Two clamps at the front of a mask aligner lock its stage, and each is turned by a small knob between finger and thumb. Both take the same knob.

Each clamp spindle ends in a shoulder, then an M5 thread that reaches 24 mm beyond it. The smaller shoulder has a flat face 6.4 mm across. A steel nut with a face of 6.8 mm goes on the end and needs 10 mm of the thread; it holds the knob against the shoulder. Nothing else keeps the knob from turning on the spindle.

The hand gives up to 0.2 N m. Below the lower spindle, a hand rest lies 19 mm from its axis, and fingers must fit between. The knobs are touched all day, often with gloves, in a clean room. With two on each of 30 machines, we need 60 a year.

A knob for finger and thumb should feel the same at any angle, so I chose a ball.

- **Size, 16 mm.** This leaves 11 mm between ball and hand rest for a finger.
- **Flats.** Two flats, 14 mm apart, take the shoulder and the nut. That uses 14 of the 24 mm and leaves the nut its 10. The bore is 5.3 mm, free over the M5 thread.
- **Grip.** The torque passes by friction at the shoulder; I don't count the nut's side, because the nut could unscrew. At a mean radius of 2.9 mm and a friction of 0.15, metal on metal, the nut must press with 200 / (0.15 x 2.9) = 460 N. On the smaller shoulder's 10 mm² that is 46 MPa, and stainless steel 303 stands about 200.
- **Material.** The ball is of bare stainless steel 303, so there is no paint to wear off into the clean room. Black acetal needs no paint either, but it creeps. At its friction of 0.2 the nut must press with 345 N, or 34 MPa; about half of that would be gone within a year, and the knob would slip at 0.1 N m. Tightened twice as hard to allow for this, the acetal would bear 68 MPa, and it yields at about 65.

The ball is turned from rod in one holding, and the parting blade shapes its back.

The model, in OpenSCAD:

```openscad
// Ball knob.

$fn = 96;

BALL_D = 16;
BALL_H = 14;  // across the two flats
BORE_D = 5.3;
eps = 0.01;

module ball() {
    r = BALL_D / 2;
    a = asin(BALL_H / 2 / r);  // latitude of the flats
    n = 64;
    rotate_extrude()
        polygon(concat(
            [[0, -BALL_H / 2]],
            [for (i = [0 : n]) let (t = -a + 2 * a * i / n) [r * cos(t), r * sin(t)]],
            [[0, BALL_H / 2]]
        ));
}

module bore(d, z0, z1) {
    translate([0, 0, z0 - eps])
        cylinder(d = d, h = z1 - z0 + 2 * eps);
}

difference() {
    ball();
    bore(BORE_D, -BALL_H / 2, BALL_H / 2);
}
```
